This shell holds the thumb's first phalanx in a hand exoskeleton. Take the rear hinge as datum, on the thumb's centre plane. There a 4 mm pin passes through a link 11.6 mm wide, with a rope idler on the outer side from 13.3 mm and the pin's washer on the inner side at 11.5 mm. The end joint lies 22 mm toward the tip and 17.5 mm lower. On the outer side it has a 6 mm sleeve, tapped M2.5, that stands out from 12.5 mm. The thumb lies below the rear hinge, up to 18 mm wide and 19 mm thick. Ropes put 0.56 N m on the rear hinge and 0.37 N m on the end joint. The rear hinge must stop at straight, and its bend must end at an angle set for each wearer, against a spur under the link. The end joint must also stop at straight, and at 90 degrees of bend. Ten sets a year need one each; expect sweat.

Two hinges at different heights have to be tied round a thumb, with one stop adjustable. I mill the shell from grade 2 titanium, which stays bare on skin.

The link runs between two ears with 0.2 mm of play at each side. The inner ear is recessed to 11.5 mm for the washer. Below them the thumb's channel is 21 mm wide and 23 mm high, or 22 mm with a 1 mm liner.

An M2 set screw in the web, 7.8 mm below the rear axis, meets the link's spur. It needs a locking patch, or it creeps and the thumb is bent past the wearer's limit. It takes 560 / 7.8 = 72 N in 5 mm of thread, and turning it changes the angle at which the bend ends. At straight, a flat nose meets the link.

The end joint's sleeve stands in a seat 0.6 mm deep, and a countersunk screw from inside the channel holds it. A toe beside that joint meets the next shell when the tip is straight, and the outer wall's lower edge, behind the joint, meets it at 90 degrees of bend. The hollow between the ears leaves the set screw's rear end open to its key.

The model, in FreeCAD:

```python
"""Thumb proximal shell."""

import math
import FreeCAD as App
import Part
from FreeCAD import Vector

X, Y, Z = Vector(1, 0, 0), Vector(0, 1, 0), Vector(0, 0, 1)
FAR = 120
CLEAR = {1.6: 1.8, 2: 2.2, 2.5: 2.7, 3: 3.4, 4: 4.5}
SUNK_HEAD = {2: (4.5, 1.24, 1.3), 2.5: (5.6, 1.55, 1.5), 3: (6.7, 1.85, 2)}  # ISO 10642: diameter, height and key
POCKET_R = 2.1
SIDE_PLAY = 0.2
LEAD_IN = 0.3


def bore(kind, at, along, d, depth, sink=0):
    """The solid that a hole takes away, from its mouth inwards."""
    at, r, mouth = Vector(*at), d / 2, max(sink - d, 0) / 2
    tool = Part.makeCylinder(r, depth, at, along)
    if mouth:
        tool = tool.fuse(Part.makeCone(r + mouth, r, mouth, at, along))
    if kind == "point":
        tool = tool.fuse(Part.makeCone(r, 0, 0.3 * d, at + along * depth, along))
    return tool


def reamed(at, along, d, depth):
    return bore("ream", at, along, d, depth, d + 2 * LEAD_IN)


def turned(u, v, angle):
    """The point (u, v), turned anticlockwise about the origin."""
    c, s = math.cos(math.radians(angle)), math.sin(math.radians(angle))
    return u * c - v * s, u * s + v * c


THUMB_PROX_L = 22
THUMB_PROX_DROP = 17.5
PIN_D = 4
PIN_THREAD = 2.5
SHELL_Y = 12.3
SEAT_Y = 13.3
SEAT_BOSS_D = 5.5
HINGE_Y = 12.5
SLEEVE_D = 6
SLEEVE_SEAT, SLEEVE_BOSS_D = 0.6, 8


def sleeve_seat(x, z, wall):
    return [bore("flat", (x, -HINGE_Y, z), Y, SLEEVE_D, SLEEVE_SEAT),
            bore("drill", (x, -wall, z), -Y, CLEAR[PIN_THREAD], HINGE_Y - wall, SUNK_HEAD[PIN_THREAD][0])]


def ear_window(x, y, z, radius, along, angle):
    (u, v), (du, dv) = turned(radius, along, angle), turned(-1, 0, angle)
    return bore("point", (x + u, y, z + v), Vector(du, 0, dv), 1.4, 1)


END_BOSS_R = 5.5
DISTAL_SLOT_X = -6.2
THUMB_WEB_Y, THUMB_PIN_Y = 5.8, 11.5
THUMB_NOSE_Z = -6
STOP_SCREW_D = 2
STOP_THREAD_L = 5
SHELL_SCREW_TIP = (0.5, -3.6, -7.8)
THUMB_EAR_R, THUMB_PLATE_Y, THUMB_WALL_Y, THUMB_CROWN, THUMB_EDGE_R = 5.5, 13.3, 10, -11, 1.5
THUMB_PROX_SIDE = [(0, 0, THUMB_EAR_R), (-18, -9.5, 2), (-24.3, -9.9, -2.1), (-THUMB_PROX_L, -THUMB_PROX_DROP, END_BOSS_R), (-8.5, -26.7, -3), (-5.5, -35.5, 0), (3, -35.5, 0), (23, -20, -20)]
THUMB_PLATE_CUT = [(8, -6), (4, -6), (-3, -16, 1), (-30, -12), (-30, -30), (8, -30)]
THUMB_PROX_CHANNEL = [(-THUMB_WALL_Y, -34, 5), (3.5, -34, 3.2), (5.5, -29), (6.9, -29.6), (4.5, -35.5, 4.5), (-SHELL_Y, -35.5, 6), (-SHELL_Y, -26), (-15, -26), (-15, -38), (16, -38), (16, -20), (THUMB_WALL_Y + 1, -20), (THUMB_WALL_Y + 1, THUMB_CROWN, 4), (-THUMB_WALL_Y, THUMB_CROWN, 5)]
THUMB_SCOOP = [(-30, -9, 3.2), (-30, 9, 3.2), (-9, 9, 6), (-9, -9, 6)]
THUMB_SCOOP_Z, THUMB_NOSE_X, THUMB_WEB_BACK, THUMB_NOTCH = -9, -5.3, 0, (-24, 9)
IP_STOP_X, IP_TOE_ROOT_X = -2.4, -21.3
IP_TOE_X = IP_STOP_X - THUMB_PROX_L
IP_TOE = [THUMB_PROX_SIDE[1], (IP_TOE_ROOT_X, THUMB_SCOOP_Z + POCKET_R, -POCKET_R), (IP_TOE_X, THUMB_SCOOP_Z, 0), (IP_TOE_X - POCKET_R, -THUMB_PROX_DROP - DISTAL_SLOT_X, -POCKET_R), THUMB_PROX_SIDE[3]]
THUMB_PROX_HOLES = [reamed((0, -SEAT_Y, 0), Y, PIN_D, SEAT_Y + THUMB_PIN_Y), bore("flat", (0, THUMB_PLATE_Y, 0), -Y, 7, THUMB_PLATE_Y - THUMB_PIN_Y),
                    *sleeve_seat(-THUMB_PROX_L, -THUMB_PROX_DROP, THUMB_WALL_Y), ear_window(0, -9.5, 0, THUMB_EAR_R, 3, 128),
                    bore("tap", (THUMB_WEB_BACK, *SHELL_SCREW_TIP[1:]), -X, STOP_SCREW_D, STOP_THREAD_L),
                    bore("drill", (THUMB_SCOOP[2][0] - 1, *SHELL_SCREW_TIP[1:]), X, CLEAR[STOP_SCREW_D], THUMB_WEB_BACK - STOP_THREAD_L - THUMB_SCOOP[2][0] + 1)]


def tangent_arc(start, along, end):
    """The arc in the XY plane that leaves start in the direction along and stops at end."""
    chord = end - start
    angle = math.atan2(along.cross(chord).z, along.dot(chord))
    middle = (start + end) * 0.5 + chord.cross(Z) * (math.tan(angle / 2) / 2)
    return Part.Arc(start, middle, end).toShape()


def belt(circles):
    """The face inside a belt that runs anticlockwise round the circles."""
    runs, edges = [], []
    for (x0, y0, r0), (x1, y1, r1) in zip(circles, circles[1:] + circles[:1]):
        angle = math.atan2(y1 - y0, x1 - x0) - math.asin((r1 - r0) / math.hypot(x1 - x0, y1 - y0))
        out = Vector(math.sin(angle), -math.cos(angle), 0)
        runs.append((Vector(x0, y0, 0) + out * r0, Vector(x1, y1, 0) + out * r1, Vector(math.cos(angle), math.sin(angle), 0)))
    for (start, stop, along), (onward, _, _) in zip(runs, runs[1:] + runs[:1]):
        if (stop - start).Length > 1e-5:
            edges.append(Part.LineSegment(start, stop).toShape())
        if (onward - stop).Length > 1e-5:
            edges.append(tangent_arc(stop, along, onward))
    return Part.Face(Part.Wire(edges))


def turn_at(before, corner, after):
    """The direction into a corner, and its angle in radians, positive to the left."""
    a = Vector(corner[0] - before[0], corner[1] - before[1], 0)
    b = Vector(after[0] - corner[0], after[1] - corner[1], 0)
    a.normalize()
    b.normalize()
    return a, math.atan2(a.cross(b).z, a.dot(b))


def outline(corners):
    """The face inside a polygon with rounded corners."""
    circles = []
    for before, corner, after in zip(corners[-1:] + corners[:-1], corners, corners[1:] + corners[:1]):
        a, angle = turn_at(before, corner, after)
        r = math.copysign(corner[2], angle) if len(corner) > 2 else 0
        centre = Vector(corner[0], corner[1], 0) - a * (r * math.tan(angle / 2)) + Z.cross(a) * r
        circles.append((centre.x, centre.y, r))
    return belt(circles)


def rectangle(us, vs, r=0):
    return outline([(us[0], vs[0], r), (us[1], vs[0], r), (us[1], vs[1], r), (us[0], vs[1], r)])


def side(face, y):
    return face.transformed(App.Placement(Vector(0, y, 0), App.Rotation(X, 90)).toMatrix())


def plan(face, z):
    return face.translated(Vector(0, 0, z))


def across(face, x):
    return face.transformed(App.Placement(Vector(x, 0, 0), App.Rotation(Vector(1, 1, 1), 120)).toMatrix())


def rim_edges(part, y, chosen):
    return [edge for edge in part.Edges if all(abs(v.Y - y) < 1e-4 for v in edge.Vertexes)
            and chosen(edge.valueAt((edge.FirstParameter + edge.LastParameter) / 2))]


def thumb_rim(point):
    """Whether the edge of the side plate through this point is rounded."""
    return point.z > THUMB_PLATE_CUT[2][1]


shell = side(belt(THUMB_PROX_SIDE), -SHELL_Y).extrude(Y * (SHELL_Y + THUMB_PLATE_Y))
shell = shell.makeFillet(THUMB_EDGE_R, rim_edges(shell, THUMB_PLATE_Y, thumb_rim))
shell = shell.fuse(side(belt(IP_TOE), -SHELL_Y).extrude(Y * SHELL_Y)).removeSplitter()

web = (-THUMB_WEB_Y - SIDE_PLAY, THUMB_WEB_Y + SIDE_PLAY)
for pocket in [
    across(outline(THUMB_PROX_CHANNEL), -FAR / 2).extrude(X * FAR),
    side(outline(THUMB_PLATE_CUT), THUMB_WEB_Y + SIDE_PLAY).extrude(Y * FAR),
    plan(outline(THUMB_SCOOP), THUMB_SCOOP_Z).extrude(Z * FAR),
    plan(rectangle((THUMB_NOSE_X - 8, FAR), web), THUMB_NOSE_Z).extrude(Z * FAR),
    plan(rectangle((THUMB_WEB_BACK, FAR), web, POCKET_R), THUMB_CROWN - 5).extrude(Z * FAR),
    Part.makeCylinder(THUMB_NOTCH[1], FAR, Vector(THUMB_NOTCH[0], 0, THUMB_CROWN - 6)),
]:
    shell = shell.cut(pocket).removeSplitter()

seat_boss = Part.makeCylinder(SEAT_BOSS_D / 2, SEAT_Y - SHELL_Y, Vector(0, -SHELL_Y, 0), -Y)
sleeve_boss = Part.makeCylinder(SLEEVE_BOSS_D / 2, HINGE_Y - SHELL_Y, Vector(-THUMB_PROX_L, -SHELL_Y, -THUMB_PROX_DROP), -Y)
shell = shell.fuse(seat_boss).removeSplitter()
shell = shell.fuse(sleeve_boss).removeSplitter()

for hole in THUMB_PROX_HOLES:
    shell = shell.cut(hole).removeSplitter()

result = shell
Part.show(result)
```
